Needed 2,000 times a year, this flexible impeller moves sea water at 4 to 60 °C by bending its vanes, at up to 3,500 rpm and against 1.8 bar. Its chamber is 49 mm across and 22.2 deep, with a cam that brings the wall in to a radius of 20 mm over 70° between the ports; the long way round between the port windows is about 200°. It is driven through a brass core 20 mm across and 15 long, centred in its width, and must grip a washer 21.9 mm across and 3.2 thick at each end of that core, for a season of some 300 hours.

Neoprene of 70 Shore A stands sea water and springs back after each pass of the cam. It is moulded and cured round the brass core, with straight vanes so that one section runs along the pull.

Six vanes stand 60° apart, less than the cam's 70°, so one always seals there and at least three share the pressure on the long way. The free diameter of 50.8 mm presses each tip 0.9 mm into the wall, and 22.5 mm of width gives 0.3 mm of squeeze at the ends.

The vanes taper from 4.2 to 2.8 mm and end in 4 mm round tips; 2 mm root radii ease the bending. The 26 mm hub leaves 7 mm under the cam for a folded vane. By estimate a vane lifts off at 0.7 bar, against 0.6 at duty; this needs a test. Recesses of 21.5 mm grip the washers by 0.4 mm.

CAD program (FreeCAD, mm):

```python
"""Impeller. As moulded, with straight vanes; the chamber wall and the cam bend them back."""

import math

import FreeCAD as App
import Part
from FreeCAD import Vector

vanes, impeller_d, hub_d, bulb_d, root_round = 6, 50.8, 26, 4, 2
vane_root, vane_neck = 4.2, 2.8  # a vane lifts off the wall at 0.7 bar, and three stand between the ports
impeller_w, recess_d = 22.5, 21.5  # wider than the chamber, so that its ends seal on floor and cover
insert_d = 20
insert_l = 15
recess_depth = (impeller_w - insert_l) / 2

root, reach = (hub_d - 1) / 2, (impeller_d - bulb_d) / 2

axis = Vector(0, 0, 1)
angles = [i * 360 / vanes for i in range(vanes)]

outline = Part.makePolygon([
    Vector(root, -vane_root / 2, 0),
    Vector(reach, -vane_neck / 2, 0),
    Vector(reach, vane_neck / 2, 0),
    Vector(root, vane_root / 2, 0),
    Vector(root, -vane_root / 2, 0),
])
vane = Part.Face(outline).extrude(Vector(0, 0, impeller_w))
# on the -X side the seam of the cylinder lies inside the vane
bulb = Part.makeCylinder(bulb_d / 2, impeller_w, Vector(-reach, 0, 0))
bulbs = [bulb.rotated(Vector(), axis, angle) for angle in angles]

impeller = Part.makeCylinder(hub_d / 2, impeller_w)
impeller = impeller.multiFuse([vane.rotated(Vector(), axis, angle) for angle in angles]).removeSplitter()

root_edges = [
    edge
    for edge in impeller.Edges
    if edge.BoundBox.ZLength > impeller_w / 2
    and math.hypot(edge.CenterOfMass.x, edge.CenterOfMass.y) < reach
]
impeller = impeller.makeFillet(root_round, root_edges)
impeller = impeller.multiFuse(bulbs).removeSplitter()

result = impeller.cut(Part.makeCylinder(insert_d / 2, impeller_w))
for z in (impeller_w - recess_depth, 0):
    result = result.cut(Part.makeCylinder(recess_d / 2, recess_depth, Vector(0, 0, z)))

Part.show(result)
```
